Steel rattling on steel is the problem here: a door latch's pawl, 4.76 mm thick, swings between two flat steel plates 6.64 mm apart and needs a quiet covering that stays on for the car's life. The pawl has a 9 mm bore, a round hub of 10.4 mm radius, and an arm whose tooth ends 23.5 mm from the bore's centre. Tooth, the arm's flank toward the catch, the lifting ear beyond the arm and the tail beyond the hub all work against other parts and must keep their bare faces, as must the bore. The pawl swings up to 14.5° in grease and some road damp, and carries no crash load through its covering. 300,000 a year.

A loose cover could creep off, so I mould TPE directly over the finished pawl. It lies 0.8 mm thick on both faces, making 6.36 mm in a gap of 6.64 mm: about 0.14 mm free on each side, so the pawl swings freely but can't knock steel on steel.

The two skins are joined by a 1.2 mm band round the hub's edge, which locks them on without relying on adhesion alone.

The plan follows what must stay bare. A clear circle of 11.4 mm surrounds the bore. Along the arm the cover ends 20 mm from the bore's centre, about 3.5 mm short of the tooth's face, and it stands nearly 2 mm back from the flank that faces the catch. It covers only the roots of ear and tail.

The mould parts half way up the pawl's edge, with 0.7° of draft each way.

The model, in CadQuery:

```python
"""Pawl jacket."""

from math import cos, radians, sin, tan
import cadquery as cq

claw_t = 4.76
pawl_at = (36.5, 1)
bore_d = 9
pawl_r = 23.5
pawl_hub_r = 10.4
pawl_angle = 214
pawl_tail = (1.5, 8)
ear_angle = -9
skin, wrap = 0.8, 1.2  # the jacket's thickness, on the faces and round the edge
pawl_spring_arm = 14.5
tab_x = 16.5
tab_tip = (-23.4, -26.3)


def outline(*corners):
    """A face through corners (x, y, radius)."""
    points = [(x, y) for x, y, _ in corners]
    face = cq.Sketch().polygon(points + points[:1])
    for x, y, r in corners:
        if r:
            face = face.vertices(cq.selectors.NearestToPointSelector((x, y, 0))).fillet(r).reset()
    return face


def turned(angle, *corners):
    c, s = cos(radians(angle)), sin(radians(angle))
    return [(x * c - y * s, x * s + y * c, r) for x, y, r in corners]


def oblong(x0, y0, x1, y1, r=0.5):
    return outline((x0, y0, r), (x1, y0, r), (x1, y1, r), (x0, y1, r))


def moved(at, corners):
    return [(at[0] + x, at[1] + y, r) for x, y, r in corners]


def sharp(body):
    """The upright edges of a plate at which its sides are not tangent."""
    rim = body.faces(">Z").edges().vals()
    top = rim[0].Center().z

    def is_sharp(edge):
        corner = cq.Vector(edge.Center().x, edge.Center().y, top)
        ways = [e.tangentAt(k) for e in rim for k in (0, 1) if (e.positionAt(k) - corner).Length < 1e-4]
        return ways[0].cross(ways[1]).Length > 0.02

    return body.edges("|Z").filter(is_sharp)


def plate(face):
    return cq.Workplane("XY").placeSketch(face).extrude(claw_t)


def make_pawl():
    ear = moved(
        (tab_x + 0.1 - pawl_at[0], tab_tip[1] - pawl_at[1]),
        turned(ear_angle, (0, 14, 0), (0, -0.6, 0.7), (6, -0.6, 3)),
    )
    tooth = plate(
        outline(*turned(pawl_angle, (30, -2.2, 0), (12, -1.7, 6), (4, -6, 0), (0, pawl_hub_r, 0), (30, pawl_hub_r, 0)))
    )
    hub = cq.Workplane("XY").circle(pawl_hub_r).extrude(claw_t).rotate((0, 0, 0), (0, 0, 1), pawl_angle)
    body = (
        tooth
        # the tooth bears square to the pivot, so no load can lift it
        .intersect(cq.Workplane("XY").circle(pawl_r - 0.03).extrude(claw_t))
        # slanted, so that the pawl lever's tab spreads the lift over its stroke
        .union(plate(outline(*ear, *turned(pawl_angle, (0, pawl_hub_r, 0)))))
        .union(hub)
        # between spring and stop
        .union(plate(oblong(pawl_tail[0], 0, pawl_tail[1], pawl_spring_arm + 5, 2)))
    )
    return sharp(body).fillet(0.6).cut(cq.Workplane("XY").circle(bore_d / 2).extrude(claw_t))


def jacket(plan, claw, angle=0.7):
    """Moulded over both faces of a claw, and round its edge where the plan stands out; the bore stays bare."""
    height = claw_t / 2 + skin
    bore_r = bore_d / 2 + wrap
    bore = cq.Solid.makeCone(
        bore_r, bore_r + height * tan(radians(angle)), height, cq.Vector(0, 0, claw_t / 2), cq.Vector(0, 0, 1)
    )
    half = (
        cq.Workplane("XY", origin=(0, 0, claw_t / 2))
        .placeSketch(plan)
        .extrude(height, taper=angle)
        .cut(cq.Workplane(obj=bore))
    )
    return half.mirror("XY", (0, 0, claw_t / 2), union=True).cut(claw)


r = pawl_hub_r + wrap

result = jacket(
    outline(
        *turned(
            pawl_angle,
            (-r, r - 2, r - 0.3),
            (-r, -r, r - 0.3),
            (r, -r, r - 0.5),
            (r, 0, 0.3),
            (20, 0, 1),
            (20, r + 4, 1),
        )
    ),
    make_pawl(),
)
```
